A floor robot's sprung bumper, a half ring of 175 mm outer radius whose lower edge is 24 mm above the floor, needs a piece beneath it that hooks it under the chassis, lets a knock push it 4 mm back or nearly 3 mm sideways, and lets a spring of 1.9 to 3.5 N centre it again. From the robot's centre, with y forward, the chassis has a flange of 168.3 mm radius, 4 mm inside the bumper's wall, with its underside at z 24.3, a body of 154.3 mm radius below that, two 4 mm pegs at x ±164.8, y 20 reaching down to z 22, and fixed ribs within 32.5 mm of the point y 134; the bumper offers six bosses with pilot holes for 2.2 mm screws at 170 mm radius, 9, 48 and 72 degrees either side of forward. Sills pass below, so nothing may hang under z 20, and 100,000 are needed a year.

The strip must keep the bumper from lifting off, hold it against its spring and still let it float. A flat half ring does all three, injection moulded in ABS. It is 2 mm thick, from z 22 to 24, which leaves 0.3 mm under the flange. Its inner radius of 159 mm still clears the chassis by 0.7 mm after 4 mm of travel.

Each peg sits in the point of a fan-shaped slot. The flanks stand 40 degrees off the direction of travel, so the spring slides the strip back to the middle after a slanting knock. The slot reaches 4.3 mm, but the flange stops the bumper's wall after 4, which gives 4 × sin 40° = 2.6 mm to either side. That is short of the nearly 3 mm asked, so the flanks must open to 45 degrees, for 4 × sin 45° = 2.8 mm. The spring still slides the strip back from there if the friction at pegs and spring tips stays below 0.4; greased, it is under 0.2.

The ribs need a notch of 37 mm radius: 32.5, plus 4 of travel, plus 0.5. Only 4 mm of strip is left there, so the nearest screws on each side let the bumper's wall bridge it. Countersinks keep the screw heads out of a sill's way.

The model, in build123d:

```python
"""Bumper strip. Hooks under the chassis; its two flared slots hold the bumper against its spring and let it float. A screw stands close on each side of the notch for the sill ribs, so that the bumper's wall bridges it."""

import math
from build123d import *

SIDES = (1, -1)  # right, left
DRAFT = 1
BODY_R, LEAN = 175, 2
SKIRT_Z = 22
BUMPER_END_Y = 2
BUMPER_TRAVEL = 4
BUMPER_Z0 = 24
STRIP_R = 159
BUMPER_BOSS_R = 170
BUMPER_BOSS_ANGLES = (18, 42, 81, 99, 138, 162)
GUIDE_PEGS, GUIDE_D, GUIDE_FLARE = [(s * 164.8, 20) for s in SIDES], 4, 40
CASTER_Y = 134
SILL_RIB_R = 32.5


def tan(angle):
    return math.tan(math.radians(angle))


def polar(r, angle, x=0, y=0):
    return x + r * math.cos(math.radians(angle)), y + r * math.sin(math.radians(angle))


def rim(z):
    """Radius of the leaning side wall at a height."""
    return BODY_R - (z - SKIRT_Z) * tan(LEAN)


BUMPER_BOSSES = [polar(BUMPER_BOSS_R, a) for a in BUMPER_BOSS_ANGLES]


def disc(d, x=0, y=0):
    with BuildSketch() as sketch:
        with Locations((x, y)):
            Circle(d / 2)
    return sketch.sketch


def poly(points):
    """An outline through corners (x, y) or (x, y, radius)."""
    with BuildSketch() as sketch:
        Polygon(*[p[:2] for p in points], align=None)
        for x, y, r in [p for p in points if len(p) > 2 and p[2]]:
            fillet(sketch.vertices().sort_by_distance((x, y))[0], r)
    return sketch.sketch


def prism(shapes, start, end, draft=DRAFT, axis="z"):
    """Extrudes sketches along an axis: full size at start, narrowing by the draft toward end. Across x a sketch is (y, z), across y it is (x, z)."""
    plane, sign = {"z": (Plane.XY, 1), "x": (Plane.YZ, 1), "y": (Plane.XZ, -1)}[axis]
    start, end, solids = sign * start, sign * end, []
    for face in [f for shape in (shapes if isinstance(shapes, list) else [shapes]) for f in shape.faces()]:
        solid = Solid.extrude(Pos(0, 0, start) * face, (0, 0, end - start))
        if draft:
            walls = [f for f in solid.faces() if abs(f.normal_at().Z) < 0.01]
            solid = solid.draft(walls, Plane((0, 0, start), z_dir=(0, 0, end - start)), draft)
        solids.append(plane.location * solid)
    return solids


def lathe(points, x=0, y=0):
    """Revolves an outline (r, z) about the upright axis through x, y."""
    return Pos(x, y) * Rot(0, 0, 95) * Solid.revolve(Plane.XZ.location * poly(points).face(), 360, Axis.Z)


def pocket(shapes, start, end, draft=DRAFT, axis="z"):
    add(prism(shapes, start, end, draft, axis), mode=Mode.SUBTRACT)


def cut(solids):
    add(solids, mode=Mode.SUBTRACT)


def keep(solid):
    add(solid, mode=Mode.INTERSECT)


def ahead_of_seam():
    return prism(poly([(200, 0), (BUMPER_END_Y + 80 * tan(DRAFT), 0), (BUMPER_END_Y - 10 * tan(DRAFT), 90), (200, 90)]), -200, 200, 0, "x")[0]


def guide_slot(x, y):
    """The spring seats the peg in the slot's point, which centres the bumper; from there it is free to go back, or along a flank 2.6 to either side, where the bumper meets the chassis' flange. Pegs and the spring's tips run in silicone grease."""
    r = GUIDE_D / 2 + 0.05
    with BuildSketch() as sketch:
        Circle(BUMPER_TRAVEL + 0.3)
        add(poly([(0, 0), *[polar(3 * BUMPER_TRAVEL, 90 + s * GUIDE_FLARE) for s in SIDES]]), mode=Mode.INTERSECT)
        offset(amount=r)
    return Pos(x, y) * sketch.sketch


with BuildPart() as part:
    add(lathe([(STRIP_R, SKIRT_Z), (BODY_R, SKIRT_Z, 0.9), (rim(BUMPER_Z0), BUMPER_Z0), (STRIP_R, BUMPER_Z0)]))
    keep(ahead_of_seam())
    pocket([*[guide_slot(x, y) for x, y in GUIDE_PEGS], disc(2 * (SILL_RIB_R + BUMPER_TRAVEL + 0.5), 0, CASTER_Y)], SKIRT_Z - 1, BUMPER_Z0 + 1, 0)
    cut([lathe([(0, SKIRT_Z), (2.2, SKIRT_Z), (1.3, SKIRT_Z + 0.9), (1.3, BUMPER_Z0), (0, BUMPER_Z0)], x, y) for x, y in BUMPER_BOSSES])  # countersinks

result = part.part
```
